A welding robot carries its wire on a 300 mm spool in a round case, and this lid closes the front half. Distances run from the bracket behind the case. The case's rim ends at 98 mm and is 325.8 mm across there, widening to 326.4 mm at 86 mm. The spool, 103 mm wide with a 50.5 mm bore, ends at 131 mm. A fixed axle ends at 159 mm with an M10 thread for a hand knob, and a nut on it, 35 mm across, reaches 149 mm. The lid must keep dust and spatter off the wire and stop the spool from creeping off its hub. A gloved welder removes it at every spool change. Yearly need: 3,000.

A large, light shell that is handled daily, 3,000 times a year the same, suits injection moulding in ABS. The wall is 3 mm thick, 2.8 mm where it laps the case, and the sides taper from 326 to 322 mm so that the lid leaves the mould.

The front wall rests on the axle's end, and an 11 mm hole lets the knob's M10 stud through. At the seam a skirt reaches 10 mm over the case's rim with 0.5 mm of play all round. The lid finds its place by itself, and dust has to turn a corner to get in.

Inside, a ring rib of about 60 mm diameter stops 2 mm short of the spool. It is wider than the spool's bore, so a creeping spool meets it, and it leaves the nut free.

Four ribs on the rim give a glove something to pull. They are 3 mm thick at the seam, and a 1.6 mm radius at their root keeps them from breaking off.

The model, in CadQuery:

```python
"""Spool lid."""

from math import hypot
import cadquery as cq

CLEAR = {3: 3.4, 4: 4.5, 5: 5.5, 6: 6.6, 8: 9, 10: 11, 12: 13.5, 16: 18}


def turned(profile):
    """Revolves a profile of (diameter, z) about z; a third figure chamfers that corner, or rounds it if negative."""
    points = [(p[0] / 2, p[1]) for p in profile]
    half = cq.Sketch().polygon([*points, points[0]])
    for d, z, size in (p for p in profile if len(p) > 2):
        corner = half.reset().vertices(cq.selectors.NearestToPointSelector((d / 2, z, 0)))
        if size > 0:
            half = corner.chamfer(size)
        else:
            half = corner.fillet(-size)
    return cq.Workplane("XZ").placeSketch(half.reset()).revolve(360, (0, 0, 0), (0, 1, 0))


CASE_D = 330
CASE_SEAM = 92
CASE_FRONT = 162
CASE_WALL = 3
SPOOL_Z0 = 28
SPOOL_WIDTH = 103
LUG_ANGLES, LUG_ROOT = (-32, -39, -46, -53), 1.6
SPOOL_KEEPER = [(62, CASE_FRONT - CASE_WALL, -0.8), (61, SPOOL_Z0 + SPOOL_WIDTH + 2), (58, SPOOL_Z0 + SPOOL_WIDTH + 2), (57, CASE_FRONT - CASE_WALL, -0.8)]
OUTSIDE = [(0, CASE_SEAM - 4), (CASE_D + 3, CASE_SEAM - 4), (CASE_D + 2.4, CASE_SEAM + 9, 1.5), (CASE_D - 4, CASE_SEAM + 9), (CASE_D - 8, CASE_FRONT, -10), (0, CASE_FRONT)]
INSIDE = [(0, CASE_SEAM - 4), (CASE_D - 2.6, CASE_SEAM - 4), (CASE_D - 3.2, CASE_SEAM + 6), (CASE_D - 10, CASE_SEAM + 6), (CASE_D - 14, CASE_FRONT - CASE_WALL, -7), *SPOOL_KEEPER, (0, CASE_FRONT - CASE_WALL)]
RIM, LUGS = CASE_SEAM - 4, CASE_SEAM + 40  # the lugs run from the z of rim, where the mould parts, to that of lugs

# each lug tapers from 20 x 3 at the rim to 11 x 1.4 at its top
lug = (
    cq.Workplane("XY", origin=(CASE_D / 2, 0, RIM))
    .rect(20, 3)
    .workplane(offset=LUGS - RIM)
    .center(-4.5, 0)
    .rect(11, 1.4)
    .loft(ruled=True)
)


def is_lug_root(edge):
    """Whether an edge climbs the wall beside a lug."""
    a, b, c = edge.startPoint(), edge.endPoint(), edge.Center()
    return abs(a.z - b.z) > 0.1 and c.y < -1 and hypot(c.x, c.y) < CASE_D / 2 + 2


skin = turned(OUTSIDE)
for angle in LUG_ANGLES:
    skin = skin.union(lug.rotate((0, 0, 0), (0, 0, 1), angle))
skin = skin.edges().filter(is_lug_root).fillet(LUG_ROOT)

pan = skin.cut(turned(INSIDE))
result = pan.faces(">Z").workplane(origin=(0, 0, CASE_FRONT)).hole(CLEAR[10])
```
